- Carries a robot joint's output angle back through the hollow motor to an encoder, and keeps the cables off the spinning shaft.
- Datum: the shoulder in the torque sensor's hub. The hub's bore is 20.06 mm over the first 13 mm, then 17 mm below the shoulder.
- 13 to 43 mm: a hardened ring, 20 mm bore, on which a shaft seal runs.
- 44 to 110.5 mm: a motor shaft of 21 mm bore, at up to 3,000 rpm.
- 111 to 117 mm: the encoder ring, 20.01 mm bore, with an M2.5 set screw at 115.25 mm, 180°.
- 117.5 to 121.5 mm: a ball bearing, 20 mm bore.
- Inside: a 16.7 mm plastic sleeve for the cables.
- Load: only friction of seal and bearing.
- 500 a year.

Ring, encoder and bearing all slide on from the far end, so the tube keeps one diameter over its whole 122.5 mm. It is drawn 304 tube, sawn and ground to 19.98 mm. That leaves 0.5 mm to the spinning shaft all round and 0.04 mm for adhesive in the hub. Loose in a seat only 13 mm long, the tube could lean 0.6 mm at the shaft's far end and touch it, so the adhesive cures in a jig that holds the tube's far end within 0.02 mm of the torque sensor's axis.

The bore is 17 mm, flush with the hub's, so the sleeve passes through both. The wall of 1.5 mm is plenty for friction loads, and steel keeps so slim a tube stiffer than aluminium would.

304 cannot be hardened for a seal's lip, which is why the seal runs on its own ring.

A flat 4 mm long and about 0.25 mm deep lies under the set screw. The screw's dent stays below the ground surface, so the encoder ring still slides off. A 0.3 mm chamfer at the far end leads the bearing on.

CAD program (CadQuery, mm):

```python
"""Elbow output tube. Ground all along, for its seat, the seal's track, the encoder ring and its bearing; a flat takes the ring's set screw.
z runs from the joint's seam toward the tube's far end; the shoulder in the torque sensor's hub, the brief's datum, lies at z = 14."""

import cadquery as cq

SEAT_SPIGOT = 6
PILOT_L = 3
CASE_FLANGE = 4
TUBE_SEAT = 10
SHOULDER_T = 2.5
TUBE_PLAY = 0.02
CODE_HUB_H = 3.5
CARRIER_POST = 10
CARRIER_T = 5
CODE_T = 2.5
READ_GAP = 0.5
TUBE_FLAT = 0.25
TUBE_FLAT_W = 4

ball_w = 7
tube_d, tube_bore = 20, 17
brake_h = 13
main_z, main_w = 9, 15
gear_l = 44
stator_l = 22

web_z = main_z + main_w
tube_z = web_z - TUBE_SEAT
front_z = web_z + gear_l
floor_top = front_z + ball_w + SHOULDER_T
stator_z = floor_top - 1
seat_z = stator_z + stator_l + 1
case_top = seat_z + SEAT_SPIGOT
brake_z = case_top + PILOT_L
brake_top = brake_z + brake_h
code_z = brake_top + CODE_T + 2 * READ_GAP
carrier_z = brake_top + CARRIER_POST
carrier_top = carrier_z + CARRIER_T
set_screw_z = code_z + CODE_T + CODE_HUB_H / 2

bore, r, top = tube_bore / 2, (tube_d - TUBE_PLAY) / 2, carrier_top

tube = (
    cq.Workplane("XY", origin=(0, 0, tube_z))
    .circle(r)
    .circle(bore)
    .extrude(top - tube_z)
    .faces(">Z")
    .edges(cq.selectors.RadiusNthSelector(-1))
    .chamfer(0.3)
)
flat = cq.Workplane("XY", origin=(-tube_d / 2, 0, set_screw_z)).box(2 * TUBE_FLAT, tube_d, TUBE_FLAT_W)

result = tube.cut(flat)
```
